The rod links the piston of a 32 mm air cylinder to its tool plate, over a 5 mm stroke. Let z = 0 be the face that the piston bears on; the plate's underside is at z = 31.25.

Piston: two 2 mm discs with 8.1 mm holes, behind z = 0, held by an M6 x 16 screw on a 1.6 mm washer at 8 N m (7 kN). The discs yield near 230 MPa. A soft collar with an 11.6 mm bore must slip over the rod just ahead of them.

Plate: an M6 x 16 screw through a 1.6 mm washer and 3.5 mm of plate.

The rod slides in a 12 mm bush and through a seal with an 11.4 mm free bore. Retracted, the seal's wiper ends at z = 25.75. The rod must be held against turning in the gap from there to the plate.

Thrust reaches 804 N at 10 bar, or 2.5 kN when the piston strikes a stop, and no air may leak through the rod. 5,000 a year.

Two threaded ends and a bearing surface on one axis make this a turned part, in stainless 303, with its running face ground to 11.97 mm.

At that diameter the shoulder offers 52 mm² to the disc, so 7 kN presses it with 135 MPa, and a blow raises that to 183 at most. The 8 mm pilot is 3.5 mm long, shorter than the 4 mm of discs, so the screw clamps them and not the rod's end. A 6.2 mm counterbore, 6.5 mm deep, leaves the screw a length to stretch. A small cone at the shoulder leads the collar on.

The spanner flats are 10 mm across and 4.2 mm long, next to the plate. They lie on an 11.2 mm neck, smaller than the seal's free bore, and a 1 mm cone leads the lip up to full diameter. Retracted, the cone starts 0.3 mm beyond the wiper.

The drillings from both ends stop 1.9 mm apart, which keeps the air in.

The model, in CadQuery:

```python
"""Piston rod. The shoulder for the piston is z = 0."""

import math
import cadquery as cq

STROKE = 5
BARREL_L = 21.5
CAP_L = 14
PLATE_GAP = 6  # retracted; a pinch point, which the user's machine guards
EDGE = 0.3
M6, M6_PITCH = 6, 1
M6_CORE = M6 - M6_PITCH
SPIGOT_L = 3.3
LANDING_DEPTH = 2.1
CAP_TOTAL = CAP_L + SPIGOT_L
LANDING = CAP_TOTAL - LANDING_DEPTH
DRILL_POINT = 140
DISC_T = 2
PISTON_T = BARREL_L - 2 * (LANDING - CAP_L) - STROKE
ROD_NOMINAL = 12
ROD_D = ROD_NOMINAL - 0.03  # f8
PILOT_D, PILOT_L = 8, 2 * DISC_T - 0.5  # shorter than the discs, so that the screw clamps them
SHOULDER_EDGE, SHOULDER_LEAD = 0.25, 0.5  # lead-in for the piston's collar
FLATS_AF, FLATS_L = 10, 4.2  # for a flat spanner, 4 mm thick; they stay clear of the wiper
NECK_D, NECK_LEAD = 11.2, 1  # the flats lie on a neck that is under the free bore of the rod seal, and a cone leads the lip on
YOKE_THREAD, YOKE_DRILL = 12.5, 14
PISTON_THREAD, PISTON_DRILL = 15.5, 17
RELIEF_D, RELIEF_L = 6.2, 6.5  # leaves the piston screw a length to stretch
Z_FRONT = 2 * CAP_L + BARREL_L
Z_PISTON = LANDING + PISTON_T / 2
Z_ROD = Z_PISTON + DISC_T
Z_PLATE = Z_FRONT + PLATE_GAP
ROD_L = Z_PLATE - Z_ROD


def turned(points):
    """A solid of revolution about z, from its (radius, z) outline."""
    return cq.Workplane("XZ").polyline(points).close().revolve(360, (0, 0, 0), (0, 1, 0))


def drill_tip(d):
    return d / 2 / math.tan(math.radians(DRILL_POINT / 2))


def blind_hole(d, depth, thread_d=None, thread_depth=0):
    """A drilled hole from z = 0 along +z, with its point; a tapped one has a countersunk mouth."""
    end = [(d / 2, depth), (0, depth + drill_tip(d))]
    if not thread_d:
        return turned([(0, 0), (d / 2, 0), *end])
    r = thread_d / 2
    return turned([(0, 0), (r + EDGE, 0), (r, EDGE), (r, thread_depth), (d / 2, thread_depth), *end])


r, pilot, neck = ROD_D / 2, PILOT_D / 2, NECK_D / 2
body = turned([(0, -PILOT_L), (pilot - EDGE, -PILOT_L), (pilot, EDGE - PILOT_L), (pilot, 0), (r - SHOULDER_EDGE, 0), (r, SHOULDER_LEAD),
               (r, ROD_L - FLATS_L - NECK_LEAD), (neck, ROD_L - FLATS_L), (neck, ROD_L - EDGE), (neck - EDGE, ROD_L), (0, ROD_L)])
piston_thread, yoke_thread = blind_hole(M6_CORE, PISTON_DRILL, M6, PISTON_THREAD), blind_hole(M6_CORE, YOKE_DRILL, M6, YOKE_THREAD)
relief = blind_hole(RELIEF_D, RELIEF_L)
# Spanner flats
flats = (
    cq.Workplane("XY", origin=(0, 0, ROD_L - FLATS_L))
    .rarray(1, FLATS_AF + ROD_D, 1, 2)
    .rect(ROD_D, ROD_D)
    .extrude(FLATS_L)
)
rod = (
    body
    .cut(piston_thread.translate((0, 0, -PILOT_L)))
    .cut(relief.translate((0, 0, -PILOT_L)))
    .cut(yoke_thread.rotate((0, 0, 0), (1, 0, 0), 180).translate((0, 0, ROD_L)))
    .cut(flats)
)

result = rod
```
